Behind a robot's curved face window sits a group of thirteen lamps, and this part holds the group together and ties the window to the body panel around it. Depths count inward from the window's outer face on the lamps' axis: window and panel are 3 mm thick and bowed to a 1,150 mm radius across and about 2,700 mm up and down, and from 41 mm outboard of the axis they turn into the body's corner, of about 51 mm radius; the window is 108 mm high about the axis and, seen from the front, ends 54 mm outboard of it with 22 mm corners, and a tape 12 mm wide and 1 mm thick seals the seam from behind; the diffuser's flange, 78 mm square, has its back at 7 mm, a 96 mm square circuit board with holes 86 mm apart lies at 18 mm, and a 103 mm square rear cover seals on a flat face at 9 mm. The group weighs little but gets shaken outdoors; 200 a year.

The front must follow a bowed skin while flat seats are needed at three depths. Laser-sintered PA12 makes that in one piece with no tool, which suits 200 a year.

The base is 103 mm wide and 148 mm high, so it reaches 20 mm past the window above and below and is bonded to both window and panel. Its front keeps 0.1 mm for adhesive, and a shallow rebate clears the sealing tape.

A 78.6 mm pocket, 7 mm deep, takes the diffuser on a 2.8 mm ledge. Behind it a 73 mm square light shaft leaves 11 mm between board and diffuser, in which the light spreads. Its wall runs back to 14 mm and stops 4 mm short of the board.

Four 9 mm posts reach back to 18 mm and carry the board. Their 2.3 mm holes take 2.9 mm tapping screws, which can hold board and cover together. The flat face at 9 mm takes the cover's gasket.

CAD program (CadQuery, mm):

```python
"""Left lamp housing, drawn in its place on the robot: origin on the ground under the body's middle, front toward -Y, Z up.

The lamps' axis meets the window's outer face at x = 178, z = 441; the brief's depths count inward from there.
"""

from math import acos, atan2, cos, hypot, sin
import cadquery as cq

HALF_WIDTH, HALF_LENGTH = 268, 364
FLANK_BOW, END_BOW, CORNER = 6000, 1150, 52
WALL = 3
BOND = 0.1
CREASE = 295
TUMBLEHOME = [(CREASE, 0), (500, 4), (705, 23.5)]  # height, and how far the wall leans in there
FACE_WIDTH, FACE_HEIGHT, FACE_Z = 464, 108, 441
LAMP_X = 178
LAMP_SCREWS = 86
LAMP_COVER = 103
LAMP_BACK = -9
LAMP_SEAT = -18
WINDOW_LAP, WINDOW_TAPE = 6, 1
FAR = 900


def pad(wide, high, start, end, radius, on):
    outline = cq.Sketch().rect(wide, high).vertices().fillet(radius)
    return cq.Workplane(on).workplane(offset=start).placeSketch(outline).extrude(end - start)


def rods(d, start, end, on):
    return (
        cq.Workplane(on)
        .workplane(offset=start)
        .rarray(LAMP_SCREWS, LAMP_SCREWS, 2, 2)
        .circle(d / 2)
        .extrude(end - start)
    )


def plan(inset, z):
    """The body from above: bowed ends and flanks, round corners."""
    # the corner's centre lies where the flank and end arcs, both moved in by CORNER, cross
    a, b = FLANK_BOW - HALF_WIDTH, END_BOW - HALF_LENGTH
    to_flank, to_end = FLANK_BOW - CORNER, END_BOW - CORNER
    apart = hypot(a, b)
    flank = atan2(-b, a) + acos((to_flank**2 + apart**2 - to_end**2) / (2 * to_flank * apart))
    cx, cy = to_flank * cos(flank) - a, to_flank * sin(flank)
    end = atan2(cy + b, cx)

    r = CORNER - inset
    (fx, fy), (mx, my), (ex, ey) = [
        (cx + r * cos(angle), cy + r * sin(angle)) for angle in (flank, (flank + end) / 2, end)
    ]
    x, y = HALF_WIDTH - inset, HALF_LENGTH - inset
    return (
        cq.Workplane("XY", origin=(0, 0, z))
        .moveTo(fx, -fy)
        .threePointArc((x, 0), (fx, fy))
        .threePointArc((mx, my), (ex, ey))
        .threePointArc((0, y), (-ex, ey))
        .threePointArc((-mx, my), (-fx, fy))
        .threePointArc((-x, 0), (-fx, -fy))
        .threePointArc((-mx, -my), (-ex, -ey))
        .threePointArc((0, -y), (ex, -ey))
        .threePointArc((mx, -my), (fx, -fy))
        .close()
        .val()
    )


def hull(inset):
    """The body above the crease."""
    return cq.Workplane(obj=cq.Solid.makeLoft([plan(inset + lean, z) for z, lean in TUMBLEHOME]))


def lamp_frame():
    """A frame on the body's outside, where the lamp's axis leaves it: z outward, y upward."""
    body = hull(0)
    axis = cq.Edge.makeLine(cq.Vector(LAMP_X, 0, FACE_Z), cq.Vector(LAMP_X, -FAR, FACE_Z))
    place = cq.Workplane(obj=axis.intersect(body.val())).vertices("<Y").val().Center()
    normal = body.faces("<Y").val().normalAt(place)
    return cq.Plane(place, cq.Vector(0, 0, 1).cross(normal), normal)


def window_lap(lap, inside):
    front = cq.Plane(origin=(0, 0, FACE_Z), xDir=(1, 0, 0), normal=(0, -1, 0))
    outer, inner = [
        pad(FACE_WIDTH + 2 * grow, FACE_HEIGHT + 2 * grow, 0, FAR, 22 + grow, front)
        for grow in (lap, -lap)
    ]
    return outer.cut(inner).cut(hull(inside))


def make_left_lamp_housing():  # ties the face window to the panel
    face = lamp_frame()
    return (
        pad(LAMP_COVER, FACE_HEIGHT + 40, LAMP_BACK, 0, 5, face)
        .union(pad(84, 84, -14, LAMP_BACK, 4, face))
        .union(rods(9, LAMP_SEAT, LAMP_BACK, face))
        .intersect(hull(WALL + BOND))
        .cut(window_lap(WINDOW_LAP + 0.5, WALL + WINDOW_TAPE + BOND))
        .cut(pad(78.6, 78.6, -7, 0, 4, face))
        .cut(pad(73, 73, LAMP_SEAT, 0, 4, face))
        .cut(rods(2.3, LAMP_SEAT, -8.5, face))
    )


result = make_left_lamp_housing()
```
